This part closes the open side of a worm gear housing and carries one end of the wheel's hollow shaft. Heights run outward from the wheel's middle plane, in mm.

- Housing: 135 bore from 32 to a joint face at 41.5; eight M8 threads, 14 deep, on a 148 circle, the first at 22.5°. Outside the joint face, radius 81.5 is free.
- Ball bearing 50 × 80 × 16, inner face at 27.5, with a 0.5 shim ring outside it.
- Shaft 50 in diameter, ending at 60; seal 50 × 72 × 8 on its track between 45 and 58.
- Customers' brackets: flat face at 57, pilot 95 h8 to 60, eight M8 threads 14 deep on a 115 circle, the first at 0°.
- Inside, the wheel needs everything below 20.
- Load: 7,100 N radial, 700 N axial. Hot oil at 0.4 bar.
- 20,000 a year.

Bearing, seal and bracket pilot must share one axis with the housing bore, so I make one A380 die casting and turn those faces. A 134.94 spigot takes the side load into the housing and leaves the screws to clamp. Its O-ring groove leaves 1.5 mm for a 2 mm cord, a 25% squeeze.

The bearing seat is 80.02, so the outer ring can slide, and ends in a floor at 44 for the shim ring. Behind its lead-in, 14.5 mm of the seat holds the ring, so the load spreads to 7,100/(80 × 14.5) = 6.1 MPa. The seal stops on its own ledge at 50.

A solid face would be a thick lump to cast. I core 12 mm pockets into it, leaving a 3.5 mm plate, with 15 mm spokes round the bracket threads. The housing screws sit in pairs on four lugs 6 mm thick. Scallops in the raised face let low heads lie below 57, clear of any bracket.

The model, in FreeCAD:

```python
"""Side cover."""

import FreeCAD as App
import Part
from FreeCAD import Vector
from math import cos, radians, sin, sqrt, tan

STOCK = 0.5
CORE_DRAFT = 1
DRAFT = 2
POCKET_DRAFT = 3
EJECTOR_D = 8
PLAY, LEAD_IN, BREAK, POINT = 0.04, 1, 0.5, tan(radians(20)) / 2  # spigots, chamfers, a drill's point per diameter
M8 = (8, 1.25, 6.8)
SEAL = (50, 72, 8)  # DIN 3760
BEARING = (50, 80, 16)  # 6010
SEAT_D = BEARING[1] + 0.02  # H7, sliding
GLAND_W = 2.8
GLAND_DEPTH = 1.5
FACE, FACE_R, SPIGOT_D, HUB_HALF, SEAL_AT = 57, 69.2, 95, 60, 50
MOUNT_R, MOUNT_DEPTH, SPOKE_W, WEB = 57.5, 14, 15, 2.5
POCKET_R, POCKET_FLOOR, SLOT_R, SLOT_FLOOR = (50, 66.5), 45, (38.7, 41.7), 52.5
JOINT, LUG_TOP, PLATE_R, LUG_W, SCREW_R, SCALLOP_R = 41.5, 47.5, 69.6, 13, 74, 12.7
SCREW_HOLE = 9
COVER_BORE = 135
COVER_INSIDE = 128.5
COVER_END = 33
COVER_GLAND = 37.5
COVER_SPIGOT_R, SHOULDER, SEAT_R, SEAL_STOP_R, PIP = (COVER_BORE - 0.06) / 2, 28, 44, 34, (14, 5.5)
SEAT_FLOOR = SHOULDER + BEARING[2]
HALF = 86
HUB_R = 28.5

O, Z = Vector(0, 0, 0), Vector(0, 0, 1)


def turned(points):
    """Revolves an outline of (radius, height) about the Z axis."""
    corners = [Vector(r, 0, z) for r, z in points]
    return Part.Face(Part.makePolygon(corners + corners[:1])).revolve(O, Z, 360)


def crossing(x1, r1, x2, r2):
    """Where two circles with centres on the X axis cross, above that axis."""
    x = (r1 ** 2 - r2 ** 2 + x2 ** 2 - x1 ** 2) / (2 * (x2 - x1))
    return Vector(x, sqrt(r1 ** 2 - (x - x1) ** 2), 0)


def spun(arcs, angle):
    """Arcs of (centre, radius), turned about the Z axis."""
    return [(App.Rotation(Z, angle).multVec(centre), r) for centre, r in arcs]


def outline(arcs, inset=0):
    """A smooth closed wire through arcs of (centre, radius), anticlockwise, moved in by the inset.

    Hollow arcs have a negative radius. Neighbours of the same radius are joined by a straight line.
    """
    joints = []
    for (c1, r1), (c2, r2) in zip(arcs, arcs[1:] + arcs[:1]):
        if r1 == r2:
            side = (c2 - c1).cross(Z).normalize() * (r1 - inset)
            joints.append((c1 + side, c2 + side))
        else:
            touch = (c2 * (r1 - inset) - c1 * (r2 - inset)) * (1 / (r1 - r2))
            joints.append((touch, touch))
    edges = []
    for (centre, r), (_, start), (end, following) in zip(arcs, joints[-1:] + joints[:-1], joints):
        middle = centre + (end - start).cross(Z).normalize() * (r - inset)
        edges.append(Part.Arc(start, middle, end).toShape())
        if (following - end).Length > 1e-6:
            edges.append(Part.LineSegment(end, following).toShape())
    return Part.Wire(edges)


def drafted(arcs, height, taper, edge=0):
    """A solid up or down from the XY plane, whose walls lean in and whose far edges may be rounded."""
    far = outline(arcs, abs(height) * tan(radians(taper))).translated(Vector(0, 0, height))
    solid = Part.makeLoft([outline(arcs), far], True, True)
    if edge:
        solid = solid.makeFillet(edge, [e for e in solid.Edges if abs(e.CenterOfMass.z - height) < 0.01])
    return solid


def drafted_ring(radii, ribs, width, height, taper):
    """A ring up or down from the XY plane, parted by an even number of ribs, whose walls lean in."""
    lean = abs(height) * tan(radians(taper))
    inner, outer = radii
    ring = turned([(inner, 0), (outer, 0), (outer - lean, height), (inner + lean, height)])
    x, y = -outer - 10, width / 2
    corners = [Vector(x, -y, 0), Vector(x, y, 0), Vector(x, y + lean, height), Vector(x, -y - lean, height)]
    bar = Part.Face(Part.makePolygon(corners + corners[:1])).extrude(Vector(-2 * x, 0, 0))
    return ring.cut([bar.rotated(O, Z, 360 * k / ribs) for k in range(ribs // 2)])


def rounds(z, places, d, height, taper=0):
    """Round bosses or holes, from the level z up or down."""
    one = turned([(0, 0), (d / 2, 0), (d / 2 - abs(height) * tan(radians(taper)), height), (0, height)])
    return [one.translated(Vector(x, y, z)) for x, y in places]


def tapped(z, places, thread, depth):
    """Blind threads, drilled two pitches deeper with a 140 degree point."""
    d, pitch, drill = thread
    floor = -depth - 2 * pitch
    one = turned([(0, 0), (d / 2, 0), (d / 2, -depth), (drill / 2, -depth), (drill / 2, floor), (0, floor - drill * POINT)])
    return [one.translated(Vector(x, y, z)) for x, y in places]


def circle_of(radius, count, start=0):
    return [(radius * cos(a), radius * sin(a)) for a in (radians(start + 360 * k / count) for k in range(count))]


def gland(r, bore, middle):
    """The outline of an O-ring groove in a spigot of radius r, going up."""
    root, low, high = bore / 2 - GLAND_DEPTH, middle - GLAND_W / 2, middle + GLAND_W / 2
    return [(r, low), (root, low), (root, high), (r, high)]


CENTRE = [(0, 0)]
MOUNTS, SCREWS = circle_of(MOUNT_R, 8), circle_of(SCREW_R, 8, 22.5)
MOUNT_ANGLES, SCREW_ANGLES = [45 * k for k in range(8)], [22.5 + 45 * k for k in range(8)]


def pocket_arcs():
    """The pocket between a web along the X axis and the next spoke."""
    r = 1.1
    inner, outer = POCKET_R[0] + r, POCKET_R[1] - r
    scallop, ejector = SCALLOP_R + WEB, EJECTOR_D / 2
    web, spoke = WEB / 2 + r, SPOKE_W / 2 + r
    return [(Vector(sqrt(inner ** 2 - web ** 2), web, 0), r),
            (Vector(MOUNT_R - sqrt((ejector + r) ** 2 - web ** 2), web, 0), r),
            (Vector(MOUNT_R, 0, 0), -ejector),
            (crossing(MOUNT_R, ejector + r, SCREW_R, scallop + r), r),
            (Vector(SCREW_R, 0, 0), -scallop),
            (crossing(0, outer, SCREW_R, scallop + r), r),
            (O, POCKET_R[1]),
            *spun([(Vector(sqrt(outer ** 2 - spoke ** 2), -spoke, 0), r),
                   (Vector(sqrt(inner ** 2 - spoke ** 2), -spoke, 0), r)], 22.5),
            (O, -POCKET_R[0])]


def side_face():
    """What is added and what is cored out for the pocketed face."""
    top = FACE + STOCK
    corner = crossing(0, FACE_R - 2.5, SCREW_R, SCALLOP_R + 2.5)
    scallop = [(Vector(corner.x, -corner.y, 0), 2.5), (Vector(SCREW_R, 0, 0), -SCALLOP_R), (corner, 2.5), (O, FACE_R)]
    block = [arc for a in SCREW_ANGLES for arc in spun(scallop, a)]
    pocket = drafted(pocket_arcs(), POCKET_FLOOR - top, DRAFT, 0.5)
    pockets = [p.rotated(O, Z, a).translated(Vector(0, 0, top))
               for p in (pocket, pocket.mirror(O, Vector(0, 1, 0))) for a in SCREW_ANGLES]
    slots = drafted_ring(SLOT_R, 4, WEB, SLOT_FLOOR - HUB_HALF - STOCK, DRAFT)
    wells = drafted_ring((SEAT_R, POCKET_R[0] - 2), 8, 4, 11, POCKET_DRAFT)  # core out the ring under the spigot
    # wall the blind threads off from the oil
    pip = drafted([(Vector(MOUNT_R + 2, 0, 0), PIP[0] / 2), (Vector(MOUNT_R, 0, 0), PIP[0] / 2)], -PIP[1], 8)
    pip = pip.translated(Vector(0, 0, JOINT))
    seat, seal, floor, stop = BEARING[1] / 2 - STOCK, SEAL[1] / 2 - STOCK, SEAT_FLOOR - STOCK, SEAL_AT + STOCK
    bore = turned([(0, SHOULDER), (seat + 0.2, SHOULDER), (seat - 0.2, floor), (SEAL_STOP_R - 0.4, floor), (SEAL_STOP_R, stop),
                   (seal - 0.2, stop), (seal + 0.2, HUB_HALF + STOCK), (0, HUB_HALF + STOCK)])
    metal = [drafted(block, top - LUG_TOP, DRAFT).translated(Vector(0, 0, LUG_TOP)),
             *[pip.rotated(O, Z, a) for a in MOUNT_ANGLES],
             *rounds(top, CENTRE, SPIGOT_D + 2 * STOCK, HUB_HALF - FACE, DRAFT),
             *rounds(JOINT, CENTRE, 2 * SEAT_R, SHOULDER - JOINT, DRAFT)]
    hollows = [*pockets, bore,
               slots.rotated(O, Z, 45).translated(Vector(0, 0, HUB_HALF + STOCK)),
               wells.translated(Vector(0, 0, JOINT)),
               *rounds(top, MOUNTS, M8[2] - 0.1, -MOUNT_DEPTH - 2.9, 1.2)]
    return metal, hollows


def side_face_cuts():
    """Bearing seat, seal seat, and the pilot, face and threads for the customers' brackets."""
    seat, seal, spigot = SEAT_D / 2, SEAL[1] / 2, (SPIGOT_D - PLAY) / 2
    cut = turned([(0, SHOULDER), (seat + LEAD_IN, SHOULDER), (seat, SHOULDER + LEAD_IN), (seat, SEAT_FLOOR), (HUB_R, SEAT_FLOOR),
                  (HUB_R, SEAL_AT), (seal, SEAL_AT), (seal, HUB_HALF - LEAD_IN),
                  (seal + LEAD_IN, HUB_HALF), (spigot, HUB_HALF), (spigot, FACE), (PLATE_R, FACE),
                  (PLATE_R, HUB_HALF + 1), (0, HUB_HALF + 1)])
    return [cut, *tapped(FACE, MOUNTS, M8, MOUNT_DEPTH)]


def cover_casting():
    lug_r = LUG_W / 2 + STOCK
    lug = (Vector(SCREW_R, 0, 0), lug_r)
    corner = crossing(0, PLATE_R + 3, SCREW_R, lug_r + 3)
    plate = []
    for k in range(4):  # from the end of one lug to the end of the next
        plate += spun([lug, (corner, -3), (O, PLATE_R)], 22.5 + 90 * k)
        plate += spun([(Vector(corner.x, -corner.y, 0), -3), lug, (O, SCREW_R + lug_r)], 67.5 + 90 * k)
    metal, hollows = side_face()
    spigot = COVER_BORE / 2 + STOCK
    part = drafted(plate, LUG_TOP - JOINT + STOCK, DRAFT).translated(Vector(0, 0, JOINT - STOCK))
    part = part.multiFuse(rounds(JOINT - STOCK, CENTRE, 2 * spigot, COVER_END - JOINT, CORE_DRAFT))
    part = part.cut(rounds(COVER_END - STOCK, CENTRE, COVER_INSIDE, JOINT - COVER_END + STOCK, DRAFT))
    part = part.multiFuse(metal).removeSplitter()
    return part.cut(hollows)


spigot, rim = COVER_SPIGOT_R, SCREW_R + LUG_W / 2
outside = turned([(SEAT_R + 1, COVER_END), (spigot - 0.5, COVER_END), (spigot, COVER_END + LEAD_IN),
                  *gland(spigot, COVER_BORE, COVER_GLAND),
                  (spigot, JOINT), (rim, JOINT), (rim, LUG_TOP - BREAK), (rim - 2 * BREAK, LUG_TOP + BREAK), (HALF, FACE),
                  (HALF, SHOULDER), (SEAT_R + 1, SHOULDER)])
part = cover_casting().cut(outside.rotated(O, Z, 45))  # the seam lies between two lugs
part = part.cut(side_face_cuts() + rounds(JOINT, SCREWS, SCREW_HOLE, LUG_TOP - JOINT))

result = part.removeSplitter()
Part.show(result)
```
